Please design the outer end plate of a peristaltic pump's rotor. It holds the free ends of four roller pins and keeps the tube on the rollers. Work from the rotor's axis, with z = 0 on the face towards the rollers and z outward.

The rotor ends at z = 0 in a 9.7 mm hub. From there a flat blade, 8.4 x 2.8 mm with 1 mm corners, rises outward, narrowing by 1° a side; fingers pull the rotor out by it. The steel pins are 3 mm in diameter, stand 2.5 mm past z = 0 on a 10.5 mm radius, at 45° to the blade, and mustn't wander. Rollers are 8 mm in diameter. The assembly turns at 300 rpm with up to 0.45 N m inside a track of 16 mm radius, and a 4 mm tube with 1 mm walls must not slip out past the edge. Over the disc, the cover's inside is 17.5 mm from z = 0. Quantity: 1,000 a year.

This is a small part with five openings that must agree in position, needed a thousand times a year: a moulding. Acetal suits it because it stretches enough to grip pins.

The disc is 30 mm across, which leaves 1 mm to the track. The pinched tube is thicker than that, so it can't get past. At 3.5 mm thick, the disc takes blind pin seats 2.7 mm deep and keeps 0.8 mm behind them, so no pin can work through. The seats are 2.94 mm for 3 mm pins, a stretch of 2%, with a small chamfer to start them.

The central slot is 8.6 x 3.0 mm, 0.1 mm clear of the blade on each side. It centres the disc and turns it to the pins during pressing. Rim and slot have 1° of draft, and the slot narrows the same way as the blade.

The model, in OpenSCAD:

```openscad
// Rotor disc.

$fn = 96;
eps = 0.01;

BUSH_EDGE = 0.3;
DRAFT = 1;
TRACK_R = 16;
PINCH = 1.5;  // 1.6 with the play of roller and rotor: the tube's two walls are squeezed by a fifth
ROLLER_D = 8;
PIN_D = 3;
PIN_SEAT = 2.7;
ROLLER_CIRCLE = TRACK_R - PINCH - ROLLER_D / 2;
DISC_D = 30;
DISC = 3.5;
BLADE = [8.4, 2.8];
BLADE_PLAY = 0.2;
BLADE_CORNER = 1;
PIN_GRIP = 0.06;
PINS = [for (a = [45:90:315]) ROLLER_CIRCLE * [cos(a), sin(a)]];


// A round of radius r at z = 0 that narrows upwards by the draft.
module drafted(r, h, over = 0) {
    translate([0, 0, -over])
        cylinder(h = h + 2 * over, r1 = r + over * tan(DRAFT), r2 = r - (h + over) * tan(DRAFT));
}

module blade_slot() {
    x = (BLADE[0] + BLADE_PLAY) / 2 - BLADE_CORNER;
    y = (BLADE[1] + BLADE_PLAY) / 2 - BLADE_CORNER;
    hull()
        for (i = [-1, 1], j = [-1, 1])
            translate([i * x, j * y, 0])
                drafted(BLADE_CORNER, DISC, eps);
}

module chamfered(d, mouth) {
    translate([0, 0, -eps])
        cylinder(h = (mouth - d) / 2 + eps, r1 = mouth / 2 + eps, r2 = d / 2);
}

module pin_seats() {  // blind, so that no pin can wander
    for (p = PINS)
        translate(p) {
            translate([0, 0, -eps])
                cylinder(h = PIN_SEAT + eps, d = PIN_D - PIN_GRIP);
            chamfered(PIN_D - PIN_GRIP, PIN_D + 2 * BUSH_EDGE);
        }
}


difference() {
    drafted(DISC_D / 2, DISC);
    blade_slot();
    pin_seats();
}
```
